A cart wheel's rim is made in two halves that meet on the wheel's centre plane, and this is the half without the valve. The two are joined for good, with a seam smooth enough for an inner tube.

Tyre side, to the 4.00B x 12 standard: bead seat 304 mm across at the flange, 20 mm wide with a 5 degree taper, flange face 50.75 mm from the centre plane, and a well that the tyre's bead can drop into for fitting. Inside the well a steel wheel disc, about 265.5 mm across at its edge, is welded on between 13 and 19 mm from the centre plane.

The wheel carries up to 1,500 N, with 1,050 N sideways at the tread, and lives outdoors. We make 4,000 wheels a year.

A ring of constant thickness with smooth bends is press work, so I form it from 2 mm S355 sheet, which also welds readily to its twin and to the disc. Bare S355 would rust outdoors, so the wheel is painted once it is welded.

The section starts with a flat flange in the centre plane, reaching in to 240 mm across. Back to back with its twin it makes a 4 mm stiffening ring and gives the seam a face to close on. From there the wall turns into the well, about 268 mm across outside. That is some 16 mm below the bead seat all round, enough for one side of the bead to drop in while the other is levered over the flange. The well's inside is the disc's welding seat.

The seat rises at 5 degrees, so the bead tightens as it moves out. The flange ends in an outward lip, 334 mm across, which stiffens the edge against side loads.

CAD program (CadQuery, mm):

```python
"""Inner rim."""

import math
import cadquery as cq

RIM_T = 2
RIM_LINE = [(120, 1), (133, 1, 6.5), (134, 24, 5.5), (149, 27.5, 5.5), (151.1, 51.7, 5.5), (164.5, 52, 5.5), (166, 57.5)]  # rim standard 4.00B x 12: 304 across, 101.5 between flanges, seats 20 wide


def section(points):
    """Half a section (r, z), to be revolved about z."""
    sketch = cq.Workplane("XZ").moveTo(*points[0][:2])
    for k, corner in enumerate(points[1:], 1):
        if len(corner) < 3:
            sketch = sketch.lineTo(*corner)
            continue
        p, size = cq.Vector(*corner[:2]), corner[2]
        a, b = ((cq.Vector(*points[i % len(points)][:2]) - p).normalized() for i in (k - 1, k + 1))
        half = a.getAngle(b) / 2
        reach = size / math.tan(half)
        start, end = p + a * reach, p + b * reach
        middle = p + (a + b).normalized() * (size / math.sin(half) - size)
        sketch = sketch.lineTo(start.x, start.y).threePointArc((middle.x, middle.y), (end.x, end.y))
    return sketch.close()


def beside(line, gap):
    """The corners of a line that runs gap to the left of this one."""
    out = []
    for k, corner in enumerate(line):
        ways = [(cq.Vector(*b[:2]) - cq.Vector(*a[:2])).normalized() for a, b in zip(line[max(k - 1, 0):k + 1], line[max(k, 1):k + 2])]
        way = (ways[0] + ways[-1]).normalized()
        p = cq.Vector(*corner[:2]) + cq.Vector(-way.y, way.x) * (gap / way.dot(ways[0]))
        out.append((p.x, p.y, corner[2] - math.copysign(1, ways[0].cross(ways[-1]).z) * gap) if len(corner) > 2 else (p.x, p.y))
    return out


def sheet(line, t):
    return beside(line, t / 2) + beside(line, -t / 2)[::-1]


rim = section(sheet(RIM_LINE, RIM_T)).revolve(360, (0, 0, 0), (0, 1, 0))
rim = rim.cut(cq.Workplane("XY").workplane(offset=RIM_LINE[-1][1] - 0.3).circle(200).extrude(10))

result = rim
```
